When a hoisted carrier comes up under its vehicle, two of these guide it home and fix its height. They stand on the carrier's top plates, 740 mm apart.

From the top plate's upper face: the vehicle's belly sheet is 3 mm thick, has a 25 mm hole for each guide, and must come to rest 22 mm up. Beside the guides stand belt anchors 64.5 mm tall. They enter openings whose lower edge is 25 mm up when docked, and the carrier must be centred within 2 mm before they do. The top plate is 9.5 mm thick with a 9 mm hole.

The hoist presses each guide up with about 500 N. An end impact pushes 750 N sideways. It docks many times a day, with no grease. 200 a year.

Dry sliding, many cycles and a round shape point to turned acetal, which also won't chew the edge of the aluminium sheet.

A shoulder 38 mm across and 22 mm high sets the docked height. The hoist's 500 N spreads over about 580 mm² there, under 1 MPa.

Above it is a 24 mm shank, half a millimetre clear of the hole all round, and it runs 35 mm before the taper starts. The taper then narrows to 8 mm over 30 mm, so the tip finds the hole when the carrier is up to 8.5 mm off centre. The total height of 87 mm matters: when the anchors reach their openings, the cone is already within 2 mm of the hole's edge.

The sideways push bears on the sheet's edge with 750 / (24 × 3) = 10 MPa, right above the shoulder, so the shank hardly bends. An M8 thread 23 mm deep takes a screw from below.

The model, in CadQuery:

```python
"""Docking cone."""

import cadquery as cq

SHEET = 3.04
PITCH = {3: 0.5, 4: 0.7, 5: 0.8, 6: 1, 8: 1.25, 12: 1.75}
CORE = {3: 2.5, 4: 3.3, 5: 4.2, 6: 5, 8: 6.8, 12: 10.2}
SHELL_Z = 720
RIM_Z = 265
WINDOW_H = 318
FRAME_BOTTOM = -112


def turned(*profile):
    """Revolves (radius, z) corners about z."""
    return cq.Workplane("XZ").polyline(profile).close().revolve(360, (0, 0), (0, 1))


def blind(d, depth, core, more):
    """A tapped or reamed hole, with the drilled hole that goes on under it and ends in the drill's point."""
    return turned(
        (0, 0),
        (d / 2, 0),
        (d / 2, depth),
        (core / 2, depth),
        (core / 2, depth + more),
        (0, depth + more + 0.3 * core),
    )


def tap(d, depth):
    return blind(d, depth, CORE[d], 2.5 * PITCH[d])


shoulder = SHELL_Z + FRAME_BOTTOM - SHEET - RIM_Z - WINDOW_H

# it centres the carrier before the anchors enter the frame
cone = turned(
    (0, 0),
    (18.5, 0),
    (19, 0.5),
    (19, shoulder - 0.5),
    (18.5, shoulder),
    (12, shoulder),
    (12, shoulder + 35),
    (4, shoulder + 65),
    (0, shoulder + 65),
).cut(tap(8, 23))

result = cone
```
